A welding positioner's reducer turns this plate, and the plate turns the hanger of a fixture frame.

- Datum: axis, and the front of an insulating disc (z = 0), which has a 49.96 spigot 5 high.
- Drive side: nine M12 screws on radius 60, first at 90°, in bushes 15.8 in diameter. Three 12 mm pins on radius 65, first at 30°, reach z = 11 and need insulating bushes.
- The screws pull on a clamp ring at the reducer's potential, 146 in diameter, 6.35 thick, over 3 mm of insulation. It needs 5 mm of air all round.
- Reducer screw heads, on radii 90.5 to 103.5, reach z = 1.
- Hanger: flat, with a 148 window; M12 screws on radius 105 at 30, 150, 210, 240, 300 and 330°, reaching 13.4 into this plate; 10 mm dowels at (±90, -90).
- A 10 mm gauge pin passes at (0, -125).
- Torque: 962 N m, peak 2,500.
- 60 a year.

The plate must join two bolt patterns without touching the reducer electrically. C45 is turned from both sides, then drilled, and blackened.

A 172 mm hub, 3 mm high, bears on the disc. From there the back slopes away at 45° to a rim 16 mm thick, which keeps about 4.5 mm of air to the nearest screw head. The rim gives the hanger's M12 screws their full 13.4 mm of thread.

A 156 mm pocket holds the clamp ring with 5 mm of air around it. Its floor is 12 mm thick; at the pocket's wall the peak torque shears it by 2.5 × 10⁶ / (2π × 78² × 12) = 5.4 MPa. The pocket is 15 mm deep, so the clamp ring lies below the face and only the screw heads enter the hanger's window.

The bush seats for the pins are 18 H7 and lie within 0.05 mm, so that all three pins enter. Dowel holes are 9.98 mm to grip; the gauge pin's is 10.02 mm to slide. The plate's diameter is 350 mm.

CAD program (build123d, mm):

```python
"""Faceplate."""

import math
from build123d import *

UP = (Align.CENTER, Align.CENTER, Align.MIN)
DOWN = (Align.CENTER, Align.CENTER, Align.MAX)


def circle(r, count, start=0):
    """Points evenly spaced on a bolt circle."""
    return polar(r, [start + 360 * k / count for k in range(count)])


def polar(r, angles):
    return [(r * math.cos(math.radians(a)), r * math.sin(math.radians(a))) for a in angles]


def grid(xs, ys):
    return [(x, y) for y in ys for x in xs]


def row(count, pitch, middle=0):
    return [middle + (k - (count - 1) / 2) * pitch for k in range(count)]


LEAD = 0.5  # lead-in of dowel holes and small seats
BIG_LEAD = 1  # lead-in of pilots and bores
PRESS, SLIP = -0.02, 0.02  # a dowel's hole in the piece that keeps it, and in the piece that comes off
RV_BORE = 50
RV_OUTPUT_SCREWS = circle(60, 9, 90)
DRIVE_PINS = circle(65, 3, 30)
ZERO_PIN = 10
ZERO_AT = (0, -125)
BUSH_HOLE = 16
PIN_BUSH_HOLE = 18
FACEPLATE_D, FACEPLATE_RIM = 350, 16
FACEPLATE_T, FACEPLATE_HUB, FACEPLATE_HUB_L, FACEPLATE_WEB = 27, 172, 3, 12
FACEPLATE_POCKET = 156  # leaves 5 of air all round the clamp ring
HEAD_HANGER_SCREWS = polar(105, (30, 150, 210, 240, 300, 330))
HANGER_DOWEL, HEAD_HANGER_DOWELS = 10, grid(row(2, 180), (-90,))


def holes(points, z, d, depth):
    """Holes that go down from the height z, or up if the depth is negative."""
    with Locations(*[(x, y, z) for x, y in points]):
        Cylinder(d / 2, abs(depth), align=DOWN if depth > 0 else UP, mode=Mode.SUBTRACT)


def lead_ins(points, z, d, size=LEAD, below=False):
    with Locations(*[Location((x, y, z), (180 * below, 0, 0)) for x, y in points]):
        Cone(d / 2, d / 2 + size, size, align=DOWN, mode=Mode.SUBTRACT)


def half_section(points):
    """The outline (radius, height) of a turned piece."""
    with BuildSketch(Plane.XZ) as shape:
        Polygon(*points, align=None)
    return shape.sketch


def faceplate_section():
    """Outside from the hub to the face, the pilot bore, and the pocket in the face."""
    hub, rim, back, pilot, pocket = FACEPLATE_HUB / 2, FACEPLATE_D / 2, FACEPLATE_T - FACEPLATE_RIM, RV_BORE / 2, FACEPLATE_POCKET / 2
    outside = [(hub - BIG_LEAD, 0), (hub, BIG_LEAD), (hub, FACEPLATE_HUB_L), (hub + back - FACEPLATE_HUB_L, back), (rim - BIG_LEAD, back), (rim, back + BIG_LEAD),
               (rim, FACEPLATE_T - BIG_LEAD), (rim - BIG_LEAD, FACEPLATE_T)]
    bore = [(pilot + BIG_LEAD, 0), (pilot, BIG_LEAD), (pilot, FACEPLATE_WEB)]
    return outside, bore, [(pocket + BIG_LEAD, FACEPLATE_T), (pocket, FACEPLATE_T - BIG_LEAD), (pocket, FACEPLATE_WEB)]


outside, bore, pocket = faceplate_section()
with BuildPart() as plate:
    revolve(half_section(outside + pocket + bore[::-1]), Axis.Z)
    holes(RV_OUTPUT_SCREWS, FACEPLATE_WEB, BUSH_HOLE, FACEPLATE_WEB)
    holes(DRIVE_PINS, FACEPLATE_WEB, PIN_BUSH_HOLE, FACEPLATE_WEB)
    lead_ins(DRIVE_PINS, FACEPLATE_WEB, PIN_BUSH_HOLE)
    holes(HEAD_HANGER_SCREWS, FACEPLATE_T, 12, FACEPLATE_RIM)
    for points, d in ((HEAD_HANGER_DOWELS, HANGER_DOWEL + PRESS), ([ZERO_AT], ZERO_PIN + SLIP)):
        holes(points, FACEPLATE_T, d, FACEPLATE_RIM)
        lead_ins(points, FACEPLATE_T, d)

result = plate.part
```
